This is the lowest floor of a 160 kg indoor robot, 20 mm above the ground, where weight is welcome. From the centre (x right, y to the tail) it meets eight columns on M8 screws at (±235, ±122) and (±72, ±305). It also meets two pivot blocks at (±163, -115), each with M6 screws at ±27.55, ±15 and 6 mm dowels at ±27.55, +27, and two M8 rods at (±163, 100), held from below. Wheels 150 x 40 at (±210, 0) move 10 mm up and down and come off sideways. Casters sweep 64 mm round (±188, 205) and (±180, -235). A 58 x 46 floor reader at (0, -345) has M4 screws at (±46, -335); a contact block has M6 at (±52, 339.5). The skirt leaves 516 x 732, with end arcs of R377 and corners of R107 in front and R162 behind. One rod may pull up with 420 N. Thirty a year.

Everything here bolts to one flat face, so the part is a flat 10 mm plate of S235: laser-cut, drilled, reamed, tapped and powder-coated. Steel puts the weight where it steadies the robot, and 10 mm gives an M8 thread one and a quarter diameters.

The outline is 502 x 718 mm, 7 mm inside the skirt. The wheel openings run out through the sides, so a wheel slides straight off. The caster wells have a radius of 67 mm, 3 more than the casters sweep.

The narrowest place that a rod loads is the 65 mm tongue between a wheel opening and a rear well. The rod's 420 N acts 75 mm from the nearest column: 31.5 N m / (65 x 10² / 6 mm³) = 29 MPa, far below yield.

The rods' screws are countersunk from below, so their heads take no ground clearance. The dowel holes are reamed to 5.98 mm and grip the dowels.

The model, in build123d:

```python
"""Base plate."""

import math
from build123d import *

UP = (0, 0, 1)
DOWN = (0, 0, -1)
RIGHT = (1, 0, 0)
REAR = (0, 1, 0)
SIDES = (1, -1)
NOSE, TAIL = -1, 1
UNDER = (Align.CENTER, Align.CENTER, Align.MAX)
CLEAR = {3: 3.4, 4: 4.5, 5: 5.5, 6: 6.6, 8: 9}
LEAD_IN = 0.5
DOWEL = 6
COUNTERSINK = {5: 2.85, 6: 3.42, 8: 4.46}  # from the clearance hole to the rim of an ISO 10642 head


def four(x, y):
    return [(i * x, j * y) for j in SIDES for i in SIDES]


def pairs(*points):
    return [(s * x, y) for x, y in points for s in SIDES]


def about(centres, pattern):
    return [(x + u, y + v) for x, y in centres for u, v in pattern]


def ring(radius, angles):
    return [(radius * math.cos(math.radians(a)), radius * math.sin(math.radians(a))) for a in angles]


HALF_W = 261
HALF_L = 369
END_R = 380
CORNER_R = {NOSE: 110, TAIL: 165}
BASE_T = 10
CASTER_AT = {TAIL: (188, 205), NOSE: (180, -235)}  # as far out as they can swivel inside the skirt; the front pair carries the load that reaches out
CASTER_WELL = 134
PILLARS = pairs((235, 122), (72, 305))
READER = (58, 46, 30)
READER_Y = -345
READER_FEET = pairs((46, -335))
CONTACT_Y = 327
CONTACT_FEET = pairs((52, CONTACT_Y + 12.5))
WHEEL_D = 150
WHEEL_W = 40
TRACK = 420
WHEEL_X = (TRACK - WHEEL_W) / 2
ROCKER_X = 144
ROCKER_T = 38
ROCKER_MID = ROCKER_X + ROCKER_T / 2
PIVOT_Y = -115
CHEEK_IN = 20.1
CHEEK_OUT = 35
CHEEK_MID = (CHEEK_IN + CHEEK_OUT) / 2
PIVOT_SCREWS, PIVOT_DOWELS = four(CHEEK_MID, 15), pairs((CHEEK_MID, 27))
SPRING_Y = 100


def at(x=0, y=0, z=0, axis=UP, across=None):
    """A place whose own z points along axis, and whose own x points along across."""
    return Location(Plane((x, y, z), across or (REAR if abs(axis[0]) > 0.9 else RIGHT), axis))


def level(points, z, axis=UP, across=None):
    return [at(x, y, z, axis, across) for x, y in points]


def drill(places, d, depth):
    with Locations(*places):
        Cylinder(d / 2, depth, align=UNDER, mode=Mode.SUBTRACT)


def sink(places, d, depth=LEAD_IN):
    """A 90 degree lead-in or countersink at the mouth of a hole of diameter d."""
    with Locations(*places):
        Cone(d / 2, d / 2 + depth, depth, align=UNDER, mode=Mode.SUBTRACT)


def corner(end):
    """Centre of the corner at the nose or tail, and half the angle of the arc between the two corners."""
    x, reach = HALF_W - CORNER_R[end], END_R - CORNER_R[end]
    return x, end * (HALF_L - END_R + math.sqrt(reach**2 - x**2)), math.degrees(math.asin(x / reach))


def plan(inset, z=0, front=None):
    """The robot's outline from above, so far inside the envelope; with front, the nose is cut off there."""
    with BuildSketch(Plane.XY.offset(z)) as outline:
        with BuildLine():
            edge, ends = HALF_W - inset, []
            for end in (TAIL,) if front else (TAIL, NOSE):
                _, y, half = corner(end)
                u, v = ring(END_R - inset, [90 - half])[0]
                v = end * (v + HALF_L - END_R)
                ThreePointArc((-u, v), (0, end * (HALF_L - inset)), (u, v))
                for s in SIDES:
                    RadiusArc((s * u, v), (s * edge, y), s * end * (CORNER_R[end] - inset))
                ends.append(y)
            if front:
                FilletPolyline((edge, ends[0]), (edge, front), (-edge, front), (-edge, ends[0]), radius=CORNER_R[TAIL] - inset)
            else:
                for s in SIDES:
                    Line((s * edge, ends[0]), (s * edge, ends[1]))
        make_face()
    return outline.sketch


PIVOTS, RODS = pairs((ROCKER_MID, PIVOT_Y)), pairs((ROCKER_MID, SPRING_Y))
ALL_PILLARS = [(x, end * y) for end in (TAIL, NOSE) for x, y in PILLARS]

with BuildPart() as part:
    extrude(plan(10), BASE_T, dir=UP)
    with BuildSketch():
        with Locations(*pairs(*[(x + CASTER_WELL / 2, y) for x, y in CASTER_AT.values()])):
            SlotCenterToCenter(CASTER_WELL, CASTER_WELL)
        with Locations(*pairs((WHEEL_X - 5 + WHEEL_W, 0))):  # open at the side, so that a wheel slides off its axle
            RectangleRounded(2 * WHEEL_W, WHEEL_D - 4, 6)
        with Locations((0, READER_Y - 10)):
            RectangleRounded(READER[0] + 4, READER[1] + 26, 5)
    extrude(amount=BASE_T, mode=Mode.SUBTRACT)
    drill(level(ALL_PILLARS, BASE_T), 8, BASE_T)
    drill(level(about(PIVOTS, PIVOT_DOWELS), BASE_T), DOWEL - 0.02, BASE_T)
    drill(level(CONTACT_FEET + about(PIVOTS, PIVOT_SCREWS), BASE_T), 6, BASE_T)
    drill(level(READER_FEET, BASE_T), 4, BASE_T)
    drill(level(RODS, BASE_T), CLEAR[8], BASE_T)
    sink(level(RODS, 0, DOWN), CLEAR[8], COUNTERSINK[8])

result = part.part
```
